Between motor and column of a wafer robot, this belt stage on an 8 mm shaft takes a 4:1 reduction from a 15-tooth pulley and passes it on at 4.09:1 to a 90-tooth one, both with AT3 belts. From its lower end the output belt, 10 mm wide, has its centre at 5.5 mm and the input belt, 6 mm wide, at 16.5 mm; the inner ring of an 8 × 19 mm bearing stops it at 30 mm, and the last 8 mm pass through a 15 mm hole. An M5 screw in the shaft's end clamps it from below through a separate 24.2 mm flange, which also keeps the output belt on. The 90-tooth pulley, 63.5 mm away, has its top at 11 mm. It carries 2 N m at peak and reverses constantly; 200 a year.

The two ratios fix 60 teeth for the input wheel and 22 for the output pinion. Two separate wheels would have to pass 2 N m through a screw or key on an 8 mm shaft, with reversals working it loose. One piece avoids that joint.

The small pinion sees 2 / 0.0105 = 190 N at its teeth, so the part is 7075-T6. It is turned, the teeth are milled, and the surface is hard anodised with the bore masked: a 0.05 mm coat would narrow the bore by 0.05 mm, and the shaft, 7.97 mm across, has only 0.03 mm of play. About 4.9 mm of metal remains between tooth root and bore.

A 60.5 mm flange, 1 mm thick, separates the belts. It supports the upper one and passes 1 mm over the large pulley. Above the wheel, a 13 mm neck runs through the 15 mm hole with 1 mm to spare. Its end narrows to 11 mm, to press on the bearing's inner ring.

The part in build123d (millimetres):

```python
"""Countershaft pulley."""

import math
from collections import namedtuple
from build123d import *

EDGE = 0.4
CARRIAGE_Z = 66
PINION_TEETH = 22
TURN_BELT_Z = 41.5
WHEEL_TEETH = 60
FIRST_BELT_Z = 52.5
BEARINGS = {"688": (8, 16, 5), "698": (8, 19, 6), "6900": (10, 22, 6), "7900": (10, 22, 6), "71802": (15, 24, 5), "71804": (20, 32, 7), "71808": (40, 52, 7)}
Teeth = namedtuple("Teeth", "name line back mouth flank floor_r tip_r tooth")
AT3 = Teeth("AT3", 0.205, 0.6, 2.53, 25, 1, 0.25, [(1.265, 0), (0.9, 0.78), (0.5, 1.1)])  # zero gap: the tooth bears on both flanks. The floor is rounded below it
BELT_PITCH = 3
WIDE_FACE = 11
NARROW_FACE = 7
BELT_FLANGE_T = 1
BELT_FLANGE_RISE = 1.8


def polar(r, angle, centre=(0, 0)):
    return centre[0] + r * math.cos(math.radians(angle)), centre[1] + r * math.sin(math.radians(angle))


def lathe_section(outside, inside=(), edge=EDGE, start=0):
    """Half section of a turned piece from its steps (diameter, z where it ends), with every outer corner chamfered."""
    def side(steps):
        return [(d / 2, z) for (d, end), begin in zip(steps, [start] + [z for _, z in steps]) for z in (begin, end)]

    points = side(outside) + side(inside or [(0, outside[-1][1])])[::-1]
    section = []
    for a, b, c in zip(points[-1:] + points, points, points[1:] + points[:1]):
        before, after = Vector(*b) - Vector(*a), Vector(*c) - Vector(*b)
        cut = min(edge, 0.3 * before.length, 0.3 * after.length) if b[0] and before.cross(after).Z > 0 else 0
        section += [Vector(*b) - before.normalized() * cut, Vector(*b) + after.normalized() * cut] if cut else [Vector(*b)]
    return Face(Wire.make_polygon([(p.X, 0, p.Y) for p in section]))


def pitch_r(teeth):
    return teeth * BELT_PITCH / (2 * math.pi)


def rim_d(teeth, form=AT3):
    return 2 * (pitch_r(teeth) - form.line)


def flange_d(teeth, form=AT3):
    return round(rim_d(teeth, form) + 2 * BELT_FLANGE_RISE, 1)


def gap_centres(teeth, form):
    """For a gap on the x axis: the centres of its floor and of one tip radius, and the normal of the flank between them."""
    rim, flank = rim_d(teeth, form) / 2, math.radians(form.flank)
    along, normal = Vector(math.cos(flank), math.sin(flank)), Vector(-math.sin(flank), math.cos(flank))
    mouth = Vector(*polar(rim, math.degrees(form.mouth / 2 / pitch_r(teeth))))
    floor = Vector(mouth.X - mouth.Y / math.tan(flank) + form.floor_r / math.sin(flank), 0)
    foot, tip_circle = floor + normal * (form.floor_r + form.tip_r), rim - form.tip_r + 0.02
    return floor, foot + along * (math.sqrt(tip_circle ** 2 - foot.dot(normal) ** 2) - foot.dot(along)), normal


def grooves(teeth, z, phase=0, form=AT3):
    """The tooth gaps of a pulley, as a sketch at height z."""
    floor, tip, normal = gap_centres(teeth, form)
    side = [floor + normal * form.floor_r, tip - normal * form.tip_r, tip + tip.normalized() * form.tip_r, tip + tip.normalized()]
    with BuildSketch() as gap:
        with BuildLine():
            Line(side[0], side[1])
            RadiusArc(side[1], side[2], -form.tip_r)
            Polyline(side[2], side[3], (side[3].X, 0))
            mirror(about=Plane.XZ)
            ThreePointArc(side[0], floor - (form.floor_r, 0), (side[0].X, -side[0].Y))
        make_face()
    with BuildSketch(Plane.XY.offset(z)) as gaps:
        with PolarLocations(0, teeth, phase):
            add(gap.sketch)
    return gaps.sketch


PINION_Z = TURN_BELT_Z - WIDE_FACE / 2
PINION_FACE, WHEEL_SEAT, CLUSTER_H = WIDE_FACE + 0.5, FIRST_BELT_Z - NARROW_FACE / 2 - PINION_Z, CARRIAGE_Z - PINION_Z
toothed = True

bore = BEARINGS["698"][0]
with BuildPart() as pulley:
    revolve(lathe_section([(rim_d(PINION_TEETH), PINION_FACE), (flange_d(PINION_TEETH), WHEEL_SEAT - BELT_FLANGE_T), (flange_d(WHEEL_TEETH), WHEEL_SEAT),
                           (rim_d(WHEEL_TEETH), WHEEL_SEAT + NARROW_FACE), (bore + 5, CLUSTER_H - 1), (bore + 3, CLUSTER_H)], [(bore, CLUSTER_H)], 0.3), Axis.Z)
    if toothed:
        extrude(grooves(PINION_TEETH, 0), PINION_FACE, mode=Mode.SUBTRACT)
        extrude(grooves(WHEEL_TEETH, WHEEL_SEAT), NARROW_FACE, mode=Mode.SUBTRACT)

result = pulley.part
```
